Each swinging jaw of a bag gripper turns in two pillow blocks that hang below and beside an aluminium profile rail. The part wanted here joins one block to its rail.

From the rail's middle line, going outward:
- Rail: 30 mm wide, with one slot for M8 slot nuts along the middle of its underside.
- Pillow block: foot 38 × 140, its centreline at 41, two M10 bolts 105 apart; the jaw's shaft runs 36.5 below the foot's face.
- A lever with a hub of 38 mm radius turns on that shaft from 65 outward.
- Load on the block: 0.7 kN down, 1.0 kN along the rail.
- The bolts must be reachable from above with the rail in place.
- It is part of the lifted weight.
- 480 a year.

Rail and block both offer flat faces, so a flat plate between them is all that's needed: aluminium 6061-T6, 12.7 mm, laser-cut, drilled and anodised.

The lever sets the width. Its hub is 1.5 mm larger in radius than the shaft's distance from the plate, so it would strike a plate that reached 65 mm. The plate stops at 60, flush with the block's foot, and begins at the rail's inner edge: 75 mm in all. The length is 150 mm, 5 more than the foot at each end.

The load hangs outside the rail and levers the plate about the rail's inner edge. Two M8 screws, 110 mm apart, hold it with 0.7 × 56 / 15 / 2 = 1.3 kN each; the load along the rail adds about 0.4 kN to one of them. Bending at the rail's outer edge is under 5 MPa.

The 11 mm bolt holes lie 26 mm outside the rail, so a driver reaches the heads from above.

CAD program (CadQuery, mm):

```python
"""Block plate. x = 0 is the gripper's middle, and the rail's middle line lies at x = 120; z = 0 is the underside, where the pillow block sits."""

import cadquery as cq

T13 = 12.7
CLEAR = {3: 3.4, 4: 4.5, 5: 5.5, 6: 6.6, 8: 9, 10: 11, 12: 13.5, 16: 17.5, 20: 22}  # screw holes
RAIL_X = 120
PILLOW_X, PILLOW_BOLTS = 161, 105  # UCP205
BLOCK_PLATE_X, BLOCK_PLATE_L, BLOCK_PLATE_SCREWS = (105, 180), 150, 110

PLATE_RAIL_SCREWS = [(RAIL_X, y * BLOCK_PLATE_SCREWS / 2) for y in (-1, 1)]
PLATE_BOLTS = [(PILLOW_X, y * PILLOW_BOLTS / 2) for y in (-1, 1)]

base = (
    cq.Workplane("XY")
    .moveTo(sum(BLOCK_PLATE_X) / 2, 0)
    .rect(BLOCK_PLATE_X[1] - BLOCK_PLATE_X[0], BLOCK_PLATE_L)
    .extrude(T13)
    .edges("|Z")
    .fillet(5)
    .faces(">Z")
    .workplane(origin=(0, 0, 0))
    .pushPoints(PLATE_RAIL_SCREWS)
    .hole(CLEAR[8])
    .faces(">Z")
    .workplane(origin=(0, 0, 0))
    .pushPoints(PLATE_BOLTS)
    .hole(CLEAR[10])
)

result = base
```
